Riders drink on the move, so the bottle must come out and go back with one hand and stay put on rough roads.

- Bottle: 74 mm in diameter, 0.8 kg full. Its shoulder starts 120 mm above its foot and draws in by about 14 mm over the next 20 mm.
- Mounting: two M5 button-head screws, 64 mm apart, one above the other on the front of the seat tube. The heads are 2.75 mm high and must not touch the bottle. Each screw bears on a flat boss 11 mm wide.
- The bottle's foot sits 28 mm below the lower screw.
- Sun, rain, sugary drinks and frost.
- 20,000 a year.

Holding a bottle without a latch calls for a spring, and at 20,000 a year one moulding can be spring and mount together. I use glass-filled nylon, PA6-GF30.

Two wings wrap round the bottle and leave a gap of about 27 mm at the front. Inside they measure 70.6 mm at the foot and about 73 mm at the top, so a 74 mm bottle must spring them open by 1 to 3.4 mm. Their walls are about 2.6 mm, and windows take out material between the bands. A low crosspiece carries the bottle's foot, and a tongue at the top hooks over the shoulder. An unbroken crosspiece would tie the wings together where they must open most: the bore there is 70.6 mm, 3.4 mm less than the bottle, which would jam before it reached the floor. So a slot runs right through the crosspiece's middle, from back to front, and each half moves with its wing. The slot is 4 mm wide at the back and nearly 5 mm at the front, which gives it draft.

The screw seats are 2.8 mm thick and lie 3 mm or more behind the wings' bore, deeper than the heads. The bore widens upward, so the core that forms it can be drawn.

CAD program (FreeCAD, mm):

```python
"""Bottle cage.

X points to the rear from the seat tube's axis, and Y up the tube from the bottom bracket's centre.
The lower screw is at Y = 186, the bottle's foot at Y = 158 and the bosses' faces at X = -17.
"""

import math

import FreeCAD as App
import Part
from FreeCAD import Vector

BOTTLE_PITCH = 64
CAGE_AT = 186
CAGE_U, CAGE_R, CAGE_WALL, CAGE_BACK, CAGE_FLOOR, CAGE_SPINE = -59, 35.3, 3.3, -17, 158, 2.8  # the wings stand 71 to 73 apart, and must spring open for a 74 bottle


def directions(points, i):
    """Unit vectors from corner i to the corners before and after it."""
    corner = Vector(*points[i][:2])
    back = (Vector(*points[i - 1][:2]) - corner).normalize()
    ahead = (Vector(*points[(i + 1) % len(points)][:2]) - corner).normalize()
    return back, ahead


def outline(points, z=0):
    """The edges of a closed wire through corners (x, y) or (x, y, radius)."""
    corners = []
    for i, (x, y, *radius) in enumerate(points):
        corner = Vector(x, y, z)
        if radius:
            r = radius[0]
            back, ahead = directions(points, i)
            half = back.getAngle(ahead) / 2
            start = corner + back * (r / math.tan(half))
            middle = corner + (back + ahead).normalize() * (r / math.sin(half) - r)
            end = corner + ahead * (r / math.tan(half))
            corners.append((start, middle, end))
        else:
            corners.append((corner,))
    edges = []
    for i, corner in enumerate(corners):
        if len(corner) == 3:
            edges.append(Part.Arc(*corner).toShape())
        edges.append(Part.LineSegment(corner[-1], corners[(i + 1) % len(corners)][0]).toShape())
    return edges


def inset(points, distance):
    """Moves the sides of a counterclockwise outline inwards, and keeps the centres of its arcs."""
    moved = []
    for i, (x, y, *radius) in enumerate(points):
        back, ahead = directions(points, i)
        turn = ahead.cross(back).z
        corner = Vector(x, y, 0) + (back + ahead) * (distance / turn)
        moved.append((corner.x, corner.y, *[r - math.copysign(distance, turn) for r in radius]))
    return moved


def slab(points, z0, z1):
    return Part.Face(Part.Wire(outline(points, z0))).extrude(Vector(0, 0, z1 - z0))


def upright(points, y0, y1):
    """A prism along Y through corners (x, z)."""
    corners = [Vector(x, y0, z) for x, z in points]
    return Part.Face(Part.makePolygon(corners + corners[:1])).extrude(Vector(0, y1 - y0, 0))


def spun(points):
    """Revolves a profile (r, y) round the bottle's axis."""
    corners = [Vector(CAGE_U + r, y, 0) for r, y in points]
    profile = Part.Face(Part.makePolygon(corners + corners[:1]))
    return profile.revolve(Vector(CAGE_U, 0, 0), Vector(0, 1, 0), 360)


def forging(plan, half, angle=3):
    """A plan drafted both ways from the parting."""
    parting = outline(plan)
    top = inset(plan, half * math.tan(math.radians(angle)))
    faces = []
    for z in (-half, half):
        rim = outline(top, z)
        faces.append(Part.Face(Part.Wire(rim)))
        for edge, far in zip(parting, rim):
            a, b = [edge.valueAt(p) for p in edge.ParameterRange]
            d, c = [far.valueAt(p) for p in far.ParameterRange]
            if isinstance(edge.Curve, Part.Circle):
                sweep = math.degrees(edge.LastParameter - edge.FirstParameter)
                faces.append(Part.LineSegment(a, d).toShape().revolve(edge.Curve.Center, edge.Curve.Axis, sweep))
            else:
                faces.append(Part.Face(Part.makePolygon([a, b, c, d, a])))
    return Part.makeSolid(Part.makeShell(faces))


def cage_slit():
    """The wedge between the wings, from the spine to the open front, where it flares to break their edges."""
    return upright([(0, -6.5), (-93.5, -13.5), (-140, -50), (-140, 50), (-93.5, 13.5), (0, 6.5)], 140, 340)


def cage_front():
    """What lies before the spine: the screws' heads sink clear of the bottle, and the tongue hooks over its shoulder."""
    seat = CAGE_BACK - CAGE_SPINE
    face = [(-140, CAGE_FLOOR - 2), (seat, CAGE_FLOOR, 3), (seat, 193, 3), (-23.3, 200, 6), (-23.3, 234, 6), (seat, 242, 3), (seat, 257, 3), (-23.5, 263, 6), (-25.5, 278, 25), (-31, 288, 20), (-37.5, 298.5), (-37.5, 305), (-140, 307)]
    return slab(face, -20, 20).common(cage_slit())


def cage_room():
    """The bottle's room beside the slit."""
    room = spun([(0, CAGE_FLOOR), (CAGE_R, CAGE_FLOOR), (CAGE_R + 1.7, CAGE_FLOOR + 180), (0, CAGE_FLOOR + 180)])
    return room.cut(cage_slit())


side = [(-32, 258, 3), (-48, 266, 30), (-72, 273, 25), (-99, 260, 8), (-99, 245, 6), (-93, 226, 5), (-99, 217, 6), (-98, 199, 20), (-73, 172, 30), (-52, 150, 14), (-19, 165, 6), (-19, 260, 2)]
windows = [[(-31, 242, 4), (-52, 259, 30), (-73, 266, 22), (-93, 254, 5), (-84, 223, 3), (-92, 212, 5), (-91, 200, 10), (-73, 183, 2)], [(-31, 219, 1.5), (-61, 178, 6), (-51, 165, 3), (-31, 174, 3)]]
spine = [(-28, 165), (CAGE_BACK, 167, 3), (CAGE_BACK, 193, 3), (-20, 200, 6), (-20, 232, 6), (CAGE_BACK, 241, 3), (CAGE_BACK, 260, 3), (-28, 260)]
tongue = [(-30, 250), (-18, 250), (-18, 262, 20), (-21, 283, 25), (-28, 294.5, 20), (-34.5, 301.5, 1.2), (-40, 297)]
slot = [(-30, -2), (-65, -2.5), (-65, 2.5), (-30, 2)]  # splits the crosspiece, so that each half moves with its wing

part = spun([(0, CAGE_FLOOR - 5), (CAGE_R + CAGE_WALL - 0.6, CAGE_FLOOR - 3), (CAGE_R + CAGE_WALL + 0.4, 280), (0, 280)])
part = part.common(forging(side, 45, angle=0.7))
for window in windows:
    part = part.cut(slab(window, -45, 45))
part = part.fuse(forging(spine, 10, angle=0.6)).fuse(forging(tongue, 6, angle=0.6))
part = part.cut(cage_front()).cut(cage_room())
part = part.cut(upright(slot, CAGE_FLOOR - 10, CAGE_FLOOR))

for k in (0, 1):
    part = part.cut(Part.makeCylinder(5.5 / 2, 10, Vector(-24, CAGE_AT + k * BOTTLE_PITCH, 0), Vector(1, 0, 0)))
result = part.removeSplitter()
Part.show(result)
```
